Along each side of a driverless carrier, two electronic boxes sit outside the frame, above a drive wheel. They need a support that also carries off their heat. The datum is the frame wall's outer face at mid-length, with heights from the floor.

- The steel wall has M5 threads at 198 mm, placed 60 and 255 mm each way from the middle.
- Each box is 74 mm wide and 158 mm long over its ears, at most 0.52 kg, and centred 55 mm out and 165 mm from the middle. M4 screws on 50 x 146 mm go in from above.
- The wheel below rises to 160 mm. Fixed steel stops on the wall, up to 48 mm out, reach 168 mm.
- Two motor leads, 8 and 6 mm thick, come up at mid-length, 33 mm out, through a grommet for a 40 mm hole.
- The body's skirt is lowered past at 103 mm out. Its feet reach in to 83 mm, between 251 and 271 mm from the middle, and need 4 mm of clearance.
- 400 a year, two per vehicle.

Heat has to go from the boxes into the steel wall, so the shelf is an angle with a broad face on each: 3 mm aluminium 5052, cut by laser and folded once.

The upright leg is 40 mm high and lies flat on the wall. The shelf is 544 mm long, enough to reach the outer screws at 255 mm. All four screws fall beside the boxes, not behind them, so the shelf goes on with its boxes already fitted.

The floor's underside lies at 172 mm, 4 mm above the fixed stops and 12 mm above the raised wheel. It reaches 97 mm out, which covers the boxes and leaves 6 mm for the skirt. Both outer corners are notched, 18 x 25 mm, to give the skirt's feet their 4 mm.

Eight holes of 5.4 mm take pressed-in M4 nuts, so no nut has to be held from below. The 40 mm hole for the leads lies midway between the boxes. The piece is symmetrical end to end, so it fits either side.

CAD program (build123d, mm):

```python
"""Shelf. x = 0 lies on the frame wall's outer face, into which it leads the boxes' heat; z = 0 is the shelf's underside, 172 mm above the floor."""

from build123d import *

WIDTH = 680
SKIN = 2  # the skirt's sheet
TAB_W = 20
TAB_FOOT = 50
TAB_Y = 261
TAB_ROOM = 4
TAB_WAY_X, TAB_WAY_Y = WIDTH / 2 - SKIN - TAB_FOOT - TAB_ROOM, TAB_Y - TAB_W / 2 - TAB_ROOM  # the notches' edges from the vehicle's middle, clear of the skirt's feet and of the screwdriver for them
PLATE = 5  # the frame wall
WALL_X = 200
GROMMET_D = 40
ALU = 3  # the shelf's sheet
SHELF_L, SHELF_W, SHELF_Z, SHELF_LIP, SHELF_SCREW_Z = 544, 97, 172, 40, 198
SHELF_SCREW_Y = (-255, -60, 60, 255)
BOX_X = 260
BOX_Y = 165
BOX_HOLES = (50, 146)
SHELF_GROMMET_X = 238  # the motor's leads come up here
CLINCH_HOLE = 5.4
CLEAR = {3: 3.4, 4: 4.5, 5: 5.5, 6: 6.6, 8: 9, 10: 11}  # clearance holes
SIDES = (1, -1)
FROM_LEFT, FROM_FRONT = Plane.YZ, Plane.XZ  # sketch planes along and across the vehicle


def grid(across, along, x=0, y=0):
    """The four corners of a pattern of holes."""
    return [(x + i * across / 2, y + j * along / 2) for j in (-1, 1) for i in SIDES]


def folded(points, thickness):
    """Section of a sheet with square bends of one thickness' radius: points trace one face, and the metal lies to their left."""
    corners = [Vector(p) for p in points]
    lefts = [Vector(0, 0, 1).cross(b - a).normalized() for a, b in zip(corners, corners[1:])]
    shifts = [lefts[0], *(a + b for a, b in zip(lefts, lefts[1:])), lefts[-1]]
    other = [p + shift * thickness for p, shift in zip(corners, shifts)]
    outside = [a.cross(b).Z > 0 for a, b in zip(lefts, lefts[1:])]
    with BuildSketch() as section:
        with BuildLine():
            FilletPolyline(*corners, radius=[thickness * (2 if out else 1) for out in outside])
            FilletPolyline(*other, radius=[thickness * (1 if out else 2) for out in outside])
            Line(corners[0], other[0])
            Line(corners[-1], other[-1])
        make_face()
    return section.sketch


SHELF_FIXINGS = [(y, SHELF_SCREW_Z) for y in SHELF_SCREW_Y]
BOX_FIXINGS = [p for e in (-1, 1) for p in grid(*BOX_HOLES, BOX_X - WALL_X - PLATE, e * BOX_Y)]

with BuildPart() as shelf:
    with BuildSketch(FROM_FRONT):
        add(folded([(0, SHELF_LIP), (0, 0), (SHELF_W, 0)], ALU))
    extrude(amount=SHELF_L / 2, both=True)
    with BuildSketch():  # the skirt's tabs pass here
        with GridLocations(0, SHELF_L, 1, 2):
            with Locations((SHELF_W, 0)):
                Rectangle(2 * (WALL_X + PLATE + SHELF_W - TAB_WAY_X), SHELF_L - 2 * TAB_WAY_Y)
    extrude(amount=ALU, mode=Mode.SUBTRACT)
    fillet(shelf.edges().filter_by(Axis.Z).filter_by(lambda e: e.center().X > SHELF_W / 2), TAB_ROOM)
    with Locations(*BOX_FIXINGS):
        Hole(CLINCH_HOLE / 2)
    with Locations((SHELF_GROMMET_X - WALL_X - PLATE, 0)):
        Hole(GROMMET_D / 2)
    with BuildSketch(FROM_LEFT):
        with Locations(*[(y, z - SHELF_Z) for y, z in SHELF_FIXINGS]):
            Circle(CLEAR[5] / 2)
    extrude(amount=ALU, mode=Mode.SUBTRACT)

result = shelf.part
```
